Used pipette tips have to fall from a robot's deck into a bin below it. Eight tips come in one row at 9 mm pitch, each up to 9 mm wide and 95 mm long, and are let go one after another with their rims 218 mm above the deck. When the row travels across, the tips' ends pass 168 mm above the deck. The bin's rim lies 191 mm below the deck, and its inner wall is only 28 mm from the row's centre line on one side. The chute passes through an 82 x 42 mm opening in the deck. A 2 mm aluminium flange with a hole of 80.2 x 40.2 mm is welded round it and screwed down on the deck. Tips may be wet with sample, and the chute is wiped out with disinfectant. 300 a year.

A straight tube with smooth walls gives tips nothing to catch on. I saw it from 80 x 40 x 2 mm aluminium box section, and paint it once the flange is welded on. Sawn ends left sharp would cut a hand that wipes the chute out, so their edges are deburred and broken by 0.5 mm, inside and out, before painting. It needs no other shaping.

Eight tips span 63 + 9 = 72 mm, and the bore is 76 mm long. Across the row the tube reaches 20 mm from the centre line, inside the 28 mm that the bin allows.

The length is 325 mm, 140 above the deck and 185 below. Tips let go with their rims at 218 mm hang down to 123 mm, so each is already 17 mm inside the mouth. A passing row clears the mouth by 28 mm. The lower end stops 6 mm over the bin's rim, so the bin can slide out.

The part in CadQuery (millimetres):

```python
"""Waste chute."""

import cadquery as cq

SKIN = 2
DECK = 890
CHUTE = (80, 40)
CHUTE_Z = (705, 1030)
EDGE_BREAK = 0.5  # at both sawn ends, inside and out, for the hand that wipes the chute

tube = (
    cq.Workplane("XY", origin=(0, 0, CHUTE_Z[0] - DECK))
    .rect(*CHUTE)
    .extrude(CHUTE_Z[1] - CHUTE_Z[0])
    .edges("|Z")
    .fillet(SKIN)
    .faces(">Z")
    .workplane(origin=(0, 0, 0))
    .rect(CHUTE[0] - 2 * SKIN, CHUTE[1] - 2 * SKIN)
    .cutThruAll()
    .faces("|Z")
    .edges()
    .chamfer(EDGE_BREAK)
)

result = tube
```
